Main plate of a 200 g indoor quadcopter, 300 a year. Datum: craft centre, nose toward -y, mm.

- Motors at (±45, ±45): four M2 screws on a 9 mm circle. The shaft and its 3.8 mm clip project up to 1.2 below each foot. Thrust is up to 1.3 N each; propellers are 75 across.
- Guard screws, M2: (±67.5, ±82.5) and (±15, ±80).
- Circuit boards: M2 on a 25.5 square centred at (0, -2).
- Battery bay below: M2 at (±20.9, -29.5) and (±11, 32.4). Cover above and bay below seal within x ±18.5, y -39 to 30.
- Near y 24, a wire loop 11.6 wide and two 6 x 2.6 plugs pass through. Power leads pass just ahead of the bay.
- A 19 wide camera sinks through the plate from y -81.1 to -64.6. Its 1.5 thick supports have 4 mm tabs at (±10.25, -60).
- The battery latch stops against the plate at (0, 50).
- Recorder and radios shed up to 4 W into it, and the motor drivers add theirs.

The plate has to carry four motors and also cool the boards, so I choose metal: 1.6 mm 7075-T6, routed from sheet, tumbled and anodised black. Its arms take the heat out under the propellers.

Each arm is 7 mm wide. At its root, 43 mm from the motor, full thrust gives 1.3 x 43 / 3.0 = 19 MPa. Lighter 4 mm outriggers run on to the corner screws, which sit in 5.2 mm eyes. A 4.6 mm hole under each motor clears the shaft clip.

The nose is a fork with a 19.6 mm gap, so the camera drops in with 0.3 mm each side. A window behind it passes the power leads, and three more near y 24 pass the wire loop and the plugs. A 5.2 mm boom to the tail meets the latch and branches to the rear guard screws. Outside junctions are blended at 1.2 mm, which avoids sharp notches at the arm roots.

CAD program (build123d, mm):

```python
"""Chassis. Carries motors and boards, and leads the boards' heat out along its arms into the propellers' wash."""

from math import atan2, cos, degrees, radians, sin
from build123d import *

SIDES = (1, -1)
M2_CLEAR = 2.2
DECK, CHASSIS_T, PLATE_T = 33.5, 1.6, 1.5
ROTORS = [("front left", 1, -1, 1, -17), ("front right", -1, -1, -1, -5), ("rear right", -1, 1, 1, 41), ("rear left", 1, 1, -1, -25)]
QUADRANTS = [(sx, sy) for _, sx, sy, _, _ in ROTORS]
MOTOR_XY = 45
CORNER_R = 43.7
CORNER_ANGLE = 59
EYE_R = 2.6
CORNER = (MOTOR_XY + CORNER_R * cos(radians(CORNER_ANGLE)), MOTOR_XY + CORNER_R * sin(radians(CORNER_ANGLE)))
FORK = (15, 80)
ARM_ROOT, ARM_W, STRUT_W, PAD_R, RELIEF_D, BLEND_R = (13, 4), 7, 4, 7, 4.6, 1.2
ARM_ANGLE = degrees(atan2(ARM_ROOT[1] - MOTOR_XY, ARM_ROOT[0] - MOTOR_XY))
TAB_W = 4
SLOT_PLAY = 0.1
CAM_W = 19
CHEEK_X = CAM_W / 2 + PLATE_T / 2
CHEEK_FOOT_TAB = -60
FOOT_PCD = 9
STACK_Y = -2
STACK_PITCH = 25.5
LEAD_WINDOWS = [(0, 24.8, 13, 6), *[(sx * 12, 23.4, 7, 4.4) for sx in SIDES]]
BODY_X = 18.5
BODY_FRONT = -39
BODY_REAR = 30
BODY = [(BODY_X, BODY_FRONT, 5), (BODY_X, BODY_REAR, 3)]
CRADLE_SCREWS = [(sx * x, y) for x, y in ((20.9, -29.5), (11, 32.4)) for sx in SIDES]


def contour(rows):
    """A closed outline through rows of x, y and corner radius."""
    with BuildSketch() as sketch:
        Polygon(*[row[:2] for row in rows], align=None)
        for x, y, r in rows:
            if r:
                fillet(sketch.vertices().sort_by_distance((x, y, 0))[0], r)
    return sketch.sketch


def both_sides(rows):
    """The whole outline, from its +X half."""
    return rows + [(-x, y, r) for x, y, r in reversed(rows)]


def four(point):
    return [(sx * point[0], sy * point[1]) for sx, sy in QUADRANTS]


def strut(a, b, width):
    """A round-ended bar between two points."""
    span = Vector(b) - Vector(a)
    with BuildSketch() as sketch:
        with Locations(Vector(a) + span / 2):
            SlotCenterToCenter(span.length, width, rotation=degrees(atan2(span.Y, span.X)))
    return sketch.sketch


def sharp_corners(face):
    """The vertices of the outer edge at which it changes direction."""
    edges = face.outer_wire().order_edges()
    return [face.vertices().sort_by_distance(a @ 1)[0] for a, b in zip(edges, [*edges[1:], edges[0]]) if (a % 1).get_angle(b % 0) > 3]


def mortise(thickness, tab=TAB_W):
    """A round-ended slot that takes a tab by its four corners."""
    with BuildSketch() as sketch:
        SlotCenterToCenter(tab - 0.4, thickness + SLOT_PLAY)
    return sketch.sketch


FOOT_HOLES = list(PolarLocations(FOOT_PCD / 2, 4, 45))
STACK = [(x, STACK_Y + y) for x, y in four((STACK_PITCH / 2, STACK_PITCH / 2))]


def heading(angle, sx, sy):
    """An angle of the quadrant +X +Y, mirrored into another."""
    return degrees(atan2(sy * sin(radians(angle)), sx * cos(radians(angle))))


def motor_place(sx, sy):
    """On the arm, with X toward the arm's root."""
    return Pos(sx * MOTOR_XY, sy * MOTOR_XY, DECK) * Rot(Z=heading(ARM_ANGLE, sx, sy))


motor, tail_fork = (MOTOR_XY, MOTOR_XY), (0, 58)
with BuildPart() as part:
    with BuildSketch() as plan:
        add(contour(both_sides(BODY)))
        for hub, root, corner in zip(four(motor), four(ARM_ROOT), four(CORNER)):
            add(strut(hub, root, ARM_W))
            add(strut(hub, corner, STRUT_W))
        with Locations(*four(CORNER), *four(FORK)[2:]):
            Circle(EYE_R)
        with Locations(*four(motor)):
            Circle(PAD_R)
        # Camera fork, tail boom and the cradle's ears
        add(contour(both_sides([(9.8, -64, 1.2), (9.8, -77, 1), (13.5, -82.4, 2), (17.6, -82.4, 2), (14.2, -58, 10), (9.5, -36, 0)])))
        Rectangle(2 * EYE_R, tail_fork[1] + 1, align=(Align.CENTER, Align.MIN))
        for sx in SIDES:
            add(strut(tail_fork, (sx * FORK[0], FORK[1]), STRUT_W))
        add(strut(*CRADLE_SCREWS[:2], 2 * EYE_R))
        for x, y in CRADLE_SCREWS[2:]:
            add(strut((x, BODY_REAR - 2), (x, y), 2 * EYE_R))
        fillet(sharp_corners(plan.face()), BLEND_R)
        # Windows for the leads
        add(contour(both_sides([(9.5, -55.5, 2), (6, BODY_FRONT, 2)])), mode=Mode.SUBTRACT)
        for x, y, width, length in LEAD_WINDOWS:
            with Locations((x, y)):
                RectangleRounded(width, length, BLEND_R, mode=Mode.SUBTRACT)
        with Locations(*[Location((sx * CHEEK_X, CHEEK_FOOT_TAB), 90) for sx in SIDES]):
            add(mortise(PLATE_T), mode=Mode.SUBTRACT)
    extrude(amount=CHASSIS_T)
    with Locations(*[Pos(Z=-DECK) * motor_place(*q) for q in QUADRANTS]):
        Hole(RELIEF_D / 2)
        with Locations(*FOOT_HOLES):
            Hole(M2_CLEAR / 2)
    with Locations(*four(CORNER), *four(FORK), *CRADLE_SCREWS, *STACK):
        Hole(M2_CLEAR / 2)

result = part.part
```
